Design the shaft that carries the bend axis's mitre gear in a robot's wrist. A second shaft runs inside it at another speed. Distances are mm behind the gear's apex.

- Gear: 38 bore with a 6 mm keyway, back, with its 0.5 shim, at 62, front at 42. There is no room for an end screw; tooth force pushes the gear backward.
- Outside bearings: two 6008 (bore 40) at 62 to 77 and 110 to 125, with a spacer between their inner rings.
- Seal lip, 50 across, at 130 to 138; it is pushed on from the rear.
- Rear drive: a sliding sleeve with a 36-tooth, module 1 inner spline, ending at 160.
- Inner shaft's bearings: two of 28 outside at 43 to 50 and 123 to 130, then a 28 mm seal at 132 to 138. A 27 mm sleeve enters from the rear as far as 159.
- 47 N m at peak, reversing, at 1,550 rpm.
- 300 a year.

Bearings inside and out leave thin walls, so I take 42CrMo4, turned from bar.

From the front, the outside steps up: 38.02 for the gear's press, 40.01 for the bearings, a 46 shoulder that the rear bearing stops on, and the 50 seal land. The land is induction hardened and ground, and a 20° cone at its rear leads the lip on. The 40 seat ends 0.5 short of the front bearing's face, so a shim behind the gear bears on the inner ring alone.

The gear is pressed on over a 6 × 6 × 14 key. Tooth force holds it against the bearing, so it needs no screw.

The spline is hobbed over 24 mm. An 18 mm groove, 33 across, lets the hob run out before the land. With the 28.5 bore, only 2.25 of wall remains there, yet the shear is 47,000 × 16.5 / 51,700 = 15 MPa. Inside, a 24 bore parts the two bearing seats.

The model, in CadQuery:

```python
"""Hollow mitre shaft, along z. The gear's apex is at z = 0, and the shaft lies behind it, at negative z."""

import math
import cadquery as cq


def polar(radius, angle):
    return radius * math.cos(math.radians(angle)), radius * math.sin(math.radians(angle))


class Gear:
    """Module, teeth, face width, and what is taken off each tooth's thickness."""

    def __init__(self, module, teeth, width, lash=0.1):
        self.module = module
        self.teeth = teeth
        self.width = width
        self.lash = lash

    @property
    def radius(self):
        return self.module * self.teeth / 2

    @property
    def tip(self):
        return self.module * (self.teeth + 2)


EDGE = 0.5
TIGHT, SNUG = 0.02, 0.01  # press of a gear on its seat; press of a bearing ring on the shaft, and play of one in the bore
SPLINE_LASH = 0.06
SPLINE_5 = Gear(1, 36, 24, SPLINE_LASH)
HUB_KEY = (6, 6, 14)  # DIN 6885 A parallel key: width, height, length; half of its height lies in the shaft
SEAL_CONE, SEAL_DROP = 20, {50: 3.5}  # DIN 3760 lead-in: its angle, and how far under each land's diameter it starts
MITRE_BACK = 62
SEAT_SHORT = 0.5  # a seat ends inside its bearing, so that the shim lies on the inner ring alone

# The turned shape along z: where it starts, then (diameter, up to z) outside and inside
START = -188
OUTSIDE = [(SPLINE_5.tip, -146), (50, -128), (46, -125), (40 + SNUG, -MITRE_BACK - SEAT_SHORT), (38 + TIGHT, -43)]
INSIDE = [(28.5, -139), (28 + SNUG, -123), (24, -50), (28 + SNUG, -43)]
LAND = (1, -1)  # the outside step that a seal's lip runs on, and the end that has its cone


def spin(points):
    """Revolves points (radius, height) about z."""
    return cq.Workplane("XZ").polyline(points).close().revolve(360, (0, 0), (0, 1))


def contour(start, steps, outward=1, land=()):
    """Points (radius, z) along turned steps, each outer corner chamfered and a seal's land led in by its cone; outward is -1 in a bore."""
    points = []
    for k, (diameter, end) in enumerate(steps):
        r, low = diameter / 2, steps[k - 1][1] if k else start
        for other, z, way in ((k - 1, low, 1), (k + 1, end, -1)):
            at_end = not 0 <= other < len(steps)
            if not at_end and outward * (r - steps[other][0] / 2) <= 0:
                points.append((r, z))
                continue
            edge, angle = (SEAL_DROP[diameter] / 2, SEAL_CONE) if land == (k, -way) else (EDGE, 45)
            if not at_end:
                edge = min(edge, abs(r - steps[other][0] / 2))
            corner = [(r - outward * edge, z), (r, round(z + way * edge / math.tan(math.radians(angle)), 4))]
            points += corner[::way]
    return [p for k, p in enumerate(points) if k == 0 or math.dist(p, points[k - 1]) > 1e-6]


def tooth_points(gear):
    """One involute tooth about angle 0 as (radius, angle), from root to tip."""
    r = gear.radius
    base, root = r * math.cos(math.radians(20)), r - 1.25 * gear.module

    def roll(q):
        pressure = math.acos(min(base / q, 1))
        return math.tan(pressure) - pressure

    def half(q):
        return math.degrees((math.pi * gear.module / 2 - gear.lash) / (2 * r) + roll(r) - roll(q))

    return [(q, half(q)) for q in (root, base, r, r + gear.module)]


def hobbed(gear, start):
    """The tooth gaps to cut in a turned blank."""
    flank = tooth_points(gear)
    gaps = cq.Workplane("XY", origin=(0, 0, start - 0.01)).circle(gear.tip / 2 + 2)
    for k in range(gear.teeth):
        middle = 360 * k / gear.teeth
        up, down = ([polar(r, middle + way * a) for r, a in flank] for way in (-1, 1))
        gaps = gaps.lineTo(*up[0]) if k else gaps.moveTo(*up[0])
        gaps = (
            gaps.lineTo(*up[1])
            .threePointArc(up[2], up[3])
            .lineTo(*down[3])
            .threePointArc(down[2], down[1])
            .lineTo(*down[0])
        )
    return gaps.close().extrude(gear.width + 0.02)


def keyseat(key, diameter, middle):
    """A key on the floor of its seat, on the +x side of a shaft along z."""
    width, height, length = key
    floor = cq.Plane(origin=(diameter / 2 - height / 2, 0, middle), xDir=(0, 0, 1), normal=(1, 0, 0))
    return cq.Workplane(floor).slot2D(length, width).extrude(height)


def grooved(diameter, start, end):
    r = diameter / 2
    mouth = r + 3
    return spin([(r, start), (mouth, start), (mouth, end), (r, end)])


shaft = (
    spin(contour(START, OUTSIDE, land=LAND) + contour(START, INSIDE, -1)[::-1])
    .cut(grooved(33, START + SPLINE_5.width, -146))
    .cut(hobbed(SPLINE_5, START))
    .cut(keyseat(HUB_KEY, 38, -53))
)

result = shaft
```
